This is the moving table on which a 282 mm wire board is clamped. The datum is its underside, midway along its length; x runs forward from the track's middle.

- Two air cylinders, 20 mm wide, lie across the tray 135 mm to either side of the middle, with their undersides 9 mm up. Behind each, in line and at the same level, sits a board seat 23.8 mm wide, located by a 3 mm pin at x = -81.
- Air elbows screw into the cylinders from below, at x = -48 and -22.
- A comb bar, 284 x 15 mm, lies 17 mm up from x = -98 forward. Taping presses on it with 50 N.
- An adapter below, 76 mm long, has 4 mm dowels at x = -42 and screws at x = -34 and -19, all 25 mm to either side.
- Sensor blocks, 11 mm thick, stand at both ends, 14 mm up and 340 mm apart over all.
- Their amplifier, 42 x 15 mm, hangs under one end with its middle at x = -55, y = -152. One M3 screw enters the tray from below at x = -66, y = -152; another passes down through it at x = -44, y = -163.5.
- Leads from the cylinders' sensors go down through the tray at x = -9, 8.2 mm to either side of each cylinder's middle.
- Low mass matters, since the tray accelerates at 5 m/s².

The board's position depends on two seats 270 mm apart being level, so both are cut from one zero. Each is a groove 24 mm wide with its floor 9 mm up, running right across, so one pass serves cylinder and seat together.

The tray is milled from 6061, 340 x 104 mm. It is 17 mm thick between the grooves, where the comb lies, and 14 mm at the ends. A window of 27 x 236 mm takes out 0.29 kg. It leaves a rear rim 14 mm wide, 12 mm high at its notches. Taken as a simple beam, the rim sees 50 x 236 / 4 = 2,950 N·mm, or 9 MPa, and bends under 0.1 mm.

Pockets 7 mm deep in the underside make room for the air elbows and a finger, and leave 2 mm of floor under the cylinders. Underside, window and holes come first; the tray is then turned over for deck, ends and grooves. Anodising protects the faces that see wear.

The part in CadQuery (millimetres):

```python
"""Tray."""

import math
import cadquery as cq

PITCH = {2: 0.4, 2.5: 0.45, 3: 0.5, 4: 0.7, 5: 0.8, 6: 1, 8: 1.25, 12: 1, 16: 1.5, 20: 1.5}
TAP_DRILL = {2.5: 2.05, 3: 2.5, 4: 3.3, 5: 4.2, 6: 5, 8: 6.8, 12: 11, 16: 14.5, 20: 18.5}
CLEAR = {2.5: 2.9, 3: 3.4, 4: 4.5, 5: 5.5, 6: 6.6}
COUNTERBORE = {2.5: 5, 3: 6.5, 4: 8, 5: 10}
SLIP = 0.02
LEAD_IN = 0.3
DOWEL = 4
TRAY_BACK, TRAY_FRONT, TRAY_L, TRAY_T, DECK_T = -98, 6, 340, 14, 17
REBATE_W, REBATE_H = 8, 5
GROOVE_YS, GROOVE_W, GROOVE_FLOOR = (-135, 135), 24, 9
DECK_L = 2 * GROOVE_YS[1] - GROOVE_W
WINDOW_X, WINDOW_W, WINDOW_L, WINDOW_R = -70.5, 27, 236, 4.5
FIX_YS = (-25, 25)
RIM_NOTCH_W = 13  # two notches under the window's rear rim, level with the rebate
TRAY_SCREWS, TRAY_DOWELS, TRAY_HEAD_SINK = [(-34, y) for y in FIX_YS], [(-42, y) for y in FIX_YS], 7
UNDER_SCREWS, UNDER_THREAD = [(-19, y) for y in FIX_YS], 10
COMB_SCREW_X = 4.5
PIN = 3
DATUM_X = 17
SEAT_SCREW_X = 24
COLLAR_SINK = 1.1
CYLINDER_X = -52.5
CYLINDER_L = 35
STROKE = 9
CAP_L = 9
CYLINDER_SCREWS, PORT_XS = [(17.5, -7.5), (17.5, 7.5)], {"open": CAP_L / 2, "shut": CYLINDER_L - CAP_L / 2}  # from the nose
UNDER_SINK = 4.5
PORT_HOLE = 8.5
ELBOW_POCKET_Y, ELBOW_POCKET_W, ELBOW_POCKET_L, ELBOW_POCKET_DEPTH = 116, 13, 52, 7  # room for elbow, tube and finger
SWITCH_Y = 8.2
SWITCH_HOLE_X = -9
SWITCH_HOLE = 4
SWITCHES = {"shut": (CYLINDER_X + 26, -1), "open": (CYLINDER_X + 26 + STROKE, 1)}
HOLDER_X = -76
HOLDER_T = 11
HOLDER_YS = [e * (TRAY_L - HOLDER_T) / 2 for e in (-1, 1)]
HOLDER_PAIR = (-4.7, 4.7)
HOLDER_SINK = 3
BEAMS = {-1.5: 9, 1.5: 12}  # a head's place, outward from the holder's middle, and its beam's height
FIBRE_BORE = 2.1
AMP_X = -55
AMP_Y = -152
AMP_EAR = (11, -11.5)
AMP_EAR_SINK = 5
AMP_HOLE = (-11, 0)
AMP_THREAD = 6.5
FROM_X = (False, True, False)
BELOW = cq.Plane(origin=(0, 0, 0), xDir=(1, 0, 0), normal=(0, 0, -1))


def above(body, points, z):
    return body.copyWorkplane(cq.Workplane("XY", origin=(0, 0, z))).pushPoints(points)


def below(body, points):
    """Places on the underside, whose local y runs backwards."""
    return body.copyWorkplane(cq.Workplane(BELOW)).pushPoints([(x, -y) for x, y in points])


def tapped(places, size, depth):
    """A blind thread, drilled three pitches deeper."""
    return places.cboreHole(TAP_DRILL[size], size, depth, depth + 3 * PITCH[size])


def counterbored(places, size, sink, depth):
    return places.cboreHole(CLEAR[size], COUNTERBORE[size], sink, depth)


def reamed(places, d, depth):
    return places.cskHole(d, d + 2 * LEAD_IN, 90, depth)


def in_grooves(places):
    return [(x, y + groove) for groove in GROOVE_YS for x, y in places]


CYLINDER_FIXINGS = in_grooves([(CYLINDER_X + x, y) for x, y in CYLINDER_SCREWS])
SEAT_FIXINGS = in_grooves([(TRAY_BACK + SEAT_SCREW_X, 0)])
COMB_FIXINGS = in_grooves([(TRAY_BACK + COMB_SCREW_X, 0)])
DATUM_HOLES = in_grooves([(TRAY_BACK + DATUM_X, 0)])
PORT_HOLES = in_grooves([(CYLINDER_X + x, 0) for x in PORT_XS.values()])
ELBOW_POCKETS = [(x, math.copysign(ELBOW_POCKET_Y, y)) for x, y in PORT_HOLES]
SWITCH_HOLES = in_grooves([(SWITCH_HOLE_X, s * SWITCH_Y) for _, s in SWITCHES.values()])
FIBRE_HOLES = [(HOLDER_X, y + e * out) for y, e in zip(HOLDER_YS, (-1, 1)) for out in BEAMS]
HOLDER_FIXINGS = [(HOLDER_X + x, y) for y in HOLDER_YS for x in HOLDER_PAIR]
AMP_EAR_AT, AMP_HOLE_AT = [(AMP_X + x, AMP_Y + y) for x, y in (AMP_EAR, AMP_HOLE)]

width = TRAY_FRONT - TRAY_BACK
back = cq.Workplane("XY", origin=(TRAY_BACK, 0, 0))
rim_notches = back.pushPoints([(0, y) for y in FIX_YS]).box(
    WINDOW_X - TRAY_BACK, RIM_NOTCH_W, REBATE_H, centered=FROM_X
)
grooves = (
    cq.Workplane("XY", origin=(TRAY_BACK, 0, GROOVE_FLOOR))
    .pushPoints([(0, y) for y in GROOVE_YS])
    .box(width, GROOVE_W, DECK_T, centered=FROM_X)
)
window = (
    cq.Workplane("XY", origin=(WINDOW_X, 0, 0))
    .box(WINDOW_W, WINDOW_L, DECK_T, centered=(True, True, False))
    .edges("|Z")
    .fillet(WINDOW_R)
)

tray = (
    back.box(width, TRAY_L, TRAY_T, centered=FROM_X)
    .union(back.box(width, DECK_L, DECK_T, centered=FROM_X))
    .cut(back.box(REBATE_W, TRAY_L, REBATE_H, centered=FROM_X))
    .cut(rim_notches)
    .cut(grooves)
    .cut(window)
)
tray = above(tray, ELBOW_POCKETS, 0).slot2D(ELBOW_POCKET_L, ELBOW_POCKET_W, 90).cutBlind(ELBOW_POCKET_DEPTH)

tray = above(tray, DATUM_HOLES, GROOVE_FLOOR).hole(COUNTERBORE[3], COLLAR_SINK)
tray = reamed(above(tray, DATUM_HOLES, GROOVE_FLOOR - COLLAR_SINK), PIN + SLIP, GROOVE_FLOOR)
tray = counterbored(above(tray, TRAY_SCREWS, DECK_T), 5, TRAY_HEAD_SINK, DECK_T)
tray = counterbored(above(tray, [AMP_EAR_AT], TRAY_T), 3, AMP_EAR_SINK, TRAY_T)

tray = reamed(below(tray, TRAY_DOWELS), DOWEL + SLIP, DECK_T)
tray = tapped(below(tray, UNDER_SCREWS), 5, UNDER_THREAD)
tray = tapped(below(tray, [AMP_HOLE_AT]), 3, AMP_THREAD)
tray = counterbored(below(tray, CYLINDER_FIXINGS + SEAT_FIXINGS), 3, UNDER_SINK, GROOVE_FLOOR)
tray = counterbored(below(tray, HOLDER_FIXINGS), 2.5, HOLDER_SINK, TRAY_T)
for d, places in ((CLEAR[3], COMB_FIXINGS), (FIBRE_BORE, FIBRE_HOLES), (PORT_HOLE, PORT_HOLES), (SWITCH_HOLE, SWITCH_HOLES)):
    tray = below(tray, places).hole(d, TRAY_T)

result = tray
```
